Above each alternator door of a generator canopy, the wall has to be closed and let cooling air in: at least 0.06 m² of free area. Two a set, 600 a year, outdoors.

The space is 689 mm wide, from the top of the doorway at 1,924 mm above ground to the roof rail at 2,245. The rail takes two M8, 234.5 mm either side of the middle. The posts at both sides take one M8 each at 1,970. All bolts sit 30 mm behind the skin.

The door's seal runs along the lower edge and needs a landing 58 mm behind the skin. The door's stay pulls on that edge with about 125 N. Two sloping rain blades stand close behind the skin; the lower one's foot is at 1,987. Moving parts inside have their own guards.

Air area decides the face. I cut 19 x 6 square holes of 25 mm at 30 mm pitch: 114 x 625 mm² = 0.071 m². Square holes with 5 mm bars leave 69 % of the field open, more than round holes at the same pitch and bar width. The lowest row starts at 1,987.5 mm, level with the foot of the lower blade, so no hole lies below it.

The part is a tray of 2 mm DC01, powder-coated against rust, with 60 mm flanges. They take the bolts and keep the pierced skin stiff. The laser cuts all 114 holes with the outline, without a punch tool.

The lower flange ends in a 25 mm lip turned down into the doorway, which the seal and the stay need. It is 638 mm long, so it stops short of the posts' own lips at both ends.

The blades drip onto the lower flange, which is level. If it were open only at its end corners, water would also run over the inner edge into the canopy. So the flange has six slots of 60 x 10 mm at 110 mm pitch, centred 15 mm behind the skin; they let the water out above the door, outside the seal. The drips land about 10 mm behind the skin, at the slots' outer edge. Any nearer to the skin, the bend would pull the slots out of shape.

The part in build123d (millimetres):

```python
"""Alternator header. The origin is the middle of the outer face, 2,084.5 mm above ground; y points up and z outward."""

import math
from build123d import *

X, Y, Z = Vector(1, 0, 0), Vector(0, 1, 0), Vector(0, 0, 1)
FRONT, REAR = SIDES = (-1, 1)
CUT = Mode.SUBTRACT
BEND_R = {1: 1, 1.5: 1.5, 2: 2, 3: 3, 4: 4, 5: 5, 6: 8, 8: 10, 10: 12, 20: 32}  # inside radius by thickness
CLEAR = {4: 4.5, 5: 5.5, 6: 6.6, 8: 9, 10: 11, 12: 13.5, 16: 17.5}  # clearance hole by thread
SKID_TOP = 475
SEAMS = (-2075, -1900, -1200, -962, -273, -55, 679, 1116, 2075)
CORNER, CONTROL_BAY, POST, ALTERNATOR_BAY, COLUMN, ENGINE_BAY, RADIATOR_BAY, OUTLET_BAY = zip(SEAMS, SEAMS[1:])
SHEET = 2
WALL_D = 60
EAVES_Z = 2245
DOOR_Z1 = 1924
WALL_ZS = (SKID_TOP, EAVES_Z)
HEADER_ZS = (DOOR_Z1, EAVES_Z)
JAMB_LIP = 25
BOLT_DEPTH = 30  # bolt line behind the skin
DOOR_SEAM_ZS = (635, 1970)
GRILLE_HOLE, GRILLE_PITCH, GRILLE_Z = 25, 30, 2000  # lowest row
DRAINS, DRAIN_L, DRAIN_W, DRAIN_PITCH, DRAIN_DEPTH = 6, 60, 10, 110, 15  # slots in the lower flange, their middle behind the skin


def mid(span):
    return sum(span) / 2


def size(span):
    return span[1] - span[0]


def about(width, centre=0):
    return centre - width / 2, centre + width / 2


def across(way, level):
    """The sketch plane square to X (y, z), Y (x, z) or Z (x, y)."""
    return Plane.YZ.offset(level) if way == X else Plane.XZ.offset(-level) if way == Y else Plane.XY.offset(level)


def pads(points, w, h, way, span, r=0, mode=Mode.ADD):
    """Rectangles about the points, extruded over the span."""
    with BuildSketch(across(way, min(span))) as outline:
        with Locations(*points):
            RectangleRounded(w, h, r) if r else Rectangle(w, h)
    extrude(outline.sketch, abs(size(span)), dir=way, mode=mode)


def block(xs, ys, zs, r=0, mode=Mode.ADD):
    pads([(mid(xs), mid(ys))], abs(size(xs)), abs(size(ys)), Z, zs, r, mode)


def rods(points, way, d, length, mode=Mode.ADD):
    with Locations(*[Plane(p, z_dir=way) for p in points]):
        Cylinder(d / 2, length, align=(Align.CENTER, Align.CENTER, Align.MIN), mode=mode)


def drill(points, way, d, depth):
    rods(points, way, d, depth, CUT)


def grid(nx, ny, px, py, centre=(0, 0)):
    return [(centre[0] + (i - (nx - 1) / 2) * px, centre[1] + (j - (ny - 1) / 2) * py) for i in range(nx) for j in range(ny)]


def folded(points, t, way, span, radius=None):
    """Bent sheet. The points are the sharp corners of one face; the metal lies to their left."""
    corners = [Vector(p) for p in points]
    runs = [(b - a).normalized() for a, b in zip(corners, corners[1:])]
    edges, ends = [], []
    for inset in (0, t):
        last = first = corners[0] + Z.cross(runs[0]) * inset
        for corner, a, b in zip(corners[1:], runs, runs[1:]):
            hand = math.copysign(1, a.cross(b).Z)
            r = (radius or BEND_R[t]) + t * (hand > 0)
            centre = corner - a * r * math.tan(math.radians(a.get_angle(b)) / 2) + Z.cross(a) * r * hand
            arc = [centre - Z.cross(v).normalized() * (r * hand - inset) for v in (a, a + b, b)]
            edges += [Edge.make_line(last, arc[0]), Edge.make_three_point_arc(*arc)]
            last = arc[2]
        ends.append((first, corners[-1] + Z.cross(runs[-1]) * inset))
        edges.append(Edge.make_line(last, ends[-1][1]))
    section = Face(Wire(edges + [Edge.make_line(a, b) for a, b in zip(*ends)]))
    extrude(across(way, min(span)) * section, abs(size(span)), dir=way)


def pan(w, h, depth, t=SHEET, **edges):
    """A tray with its outer face on z = 0 and flanges toward -z. left, right, bottom and top may be
    None (no flange) or (depth, lip, lip's span): a positive lip turns outward, a negative one inward."""
    bend = BEND_R[t] + t
    edges = {name: edges.get(name, (depth, 0, None)) for name in ("left", "right", "bottom", "top")}
    flat = {name: half - bend * bool(edges[name]) for name, half in zip(edges, (w / 2, w / 2, h / 2, h / 2))}
    xs, ys = (-flat["left"], flat["right"]), (-flat["bottom"], flat["top"])
    block(xs, ys, (-t, 0))
    for name, sign, half, way, span in (("left", -1, w / 2, Y, ys), ("right", 1, w / 2, Y, ys), ("bottom", -1, h / 2, X, xs), ("top", 1, h / 2, X, xs)):
        if edges[name]:
            deep, lip, lip_span = edges[name]
            root = [(sign * (half - 2 * bend), 0), (sign * half, 0)]
            folded((root + [(sign * half, bend * bool(lip) - deep)])[::-sign], t, way, span)
            if lip:
                level = t * (lip > 0) - deep
                folded((root + [(sign * half, level), (sign * (half + lip), level)])[::-sign], t, way, lip_span or span)


def stations(bay):
    """Where a wall panel is bolted to the rails below and above it."""
    return [mid(bay)] if size(bay) < 450 else [bay[0] + 110, bay[1] - 110] + [mid(bay)] * (size(bay) > 800)


SKIN = (-SHEET, 0)


def panel(bay, zs, seams=(DOOR_SEAM_ZS, DOOR_SEAM_ZS), **edges):
    """A wall tray with the bolt holes of its left, right, lower and upper flanges."""
    w, h = size(bay), size(zs)
    pan(w, h, WALL_D, **edges)
    for hand, levels in zip(SIDES, seams):
        if levels:
            drill([(hand * w / 2, z - mid(zs), -BOLT_DEPTH) for z in levels if zs[0] < z < zs[1]], X * -hand, CLEAR[8], SHEET)
    for hand, z in zip(SIDES, zs):
        if z in WALL_ZS:
            drill([(x - mid(bay), hand * h / 2, -BOLT_DEPTH) for x in stations(bay)], Y * -hand, CLEAR[8], SHEET)


def door_lip(bay):
    return WALL_D, JAMB_LIP, about(size(bay) - 2 * JAMB_LIP - 1)


bay = ALTERNATOR_BAY
columns = 19
rows = 6

with BuildPart() as part:
    panel(bay, HEADER_ZS, bottom=door_lip(bay))
    if columns:
        centre = (0, GRILLE_Z + (rows - 1) * GRILLE_PITCH / 2 - mid(HEADER_ZS))
        pads(grid(columns, rows, GRILLE_PITCH, GRILLE_PITCH, centre), GRILLE_HOLE, GRILLE_HOLE, Z, SKIN, mode=CUT)
    foot = -size(HEADER_ZS) / 2
    pads(grid(DRAINS, 1, DRAIN_PITCH, 0, (0, -DRAIN_DEPTH)), DRAIN_L, DRAIN_W, Y, (foot, foot + SHEET), 4, CUT)  # the blades' water leaves outside the seal

result = part.part
```
